- Guides the sliding rod of an electric actuator where it leaves the housing.
- Rod: hard chromed, 19.95 mm finished, 300 mm stroke, up to 900 mm/s, greased at assembly.
- Housing: aluminium, with a 23.00 mm bore on the rod's axis, 15 mm deep from its open rear end. The part must stay in it without further pieces.
- Side load: 15 N from the rod's own weight when fully out; an outside rail guides the payload.
- The rod must slide freely once everything is fitted, with no more than 0.1 mm of clearance.
- A seal in front keeps out dry dust. Housing temperature 5 to 55 °C.
- Needed: 5,000 a year.

The load is light: 15 N on 20 x 15 mm is 0.05 MPa. The fit is the real task, because a thin bush shrinks when it is pressed in.

Phosphor bronze runs well on chrome with little grease. I turn and bore it from bronze tube in one chucking, so that the 1.5 mm wall is even all round.

The outside is 23.05 mm, an interference of 0.05 mm that holds it in the housing. I expect the bore to close by about 0.03 mm, so it is made 20.03 mm and ends at 20.00 mm. That leaves 0.05 mm on the rod, to be confirmed on the first pressed parts. The length fills the seat. Chamfers of 0.3 mm at all four edges lead the bush into its housing and the rod into the bush.

The model, in build123d:

```python
"""Bushing."""

from build123d import *

EDGE = 0.3
ROD_D = 20
BUSHING_D, BUSHING_L = 23, 15
BUSHING_PRESS, BUSHING_CLOSE = 0.05, 0.03  # pressed in, its bore closes to 20
CUT = Mode.SUBTRACT
STANDING = (Align.CENTER, Align.CENTER, Align.MIN)


def round_step(d, z0, z1, mode=Mode.ADD):
    with Locations((0, 0, z0)):
        Cylinder(d / 2, z1 - z0, align=STANDING, mode=mode)


d = BUSHING_D + BUSHING_PRESS
bore = ROD_D + BUSHING_CLOSE
length = BUSHING_L
edge = EDGE

with BuildPart() as part:
    round_step(d, 0, length)
    round_step(bore, 0, length, CUT)
    if edge:
        chamfer(part.edges().filter_by(GeomType.CIRCLE), edge)

result = part.part
```
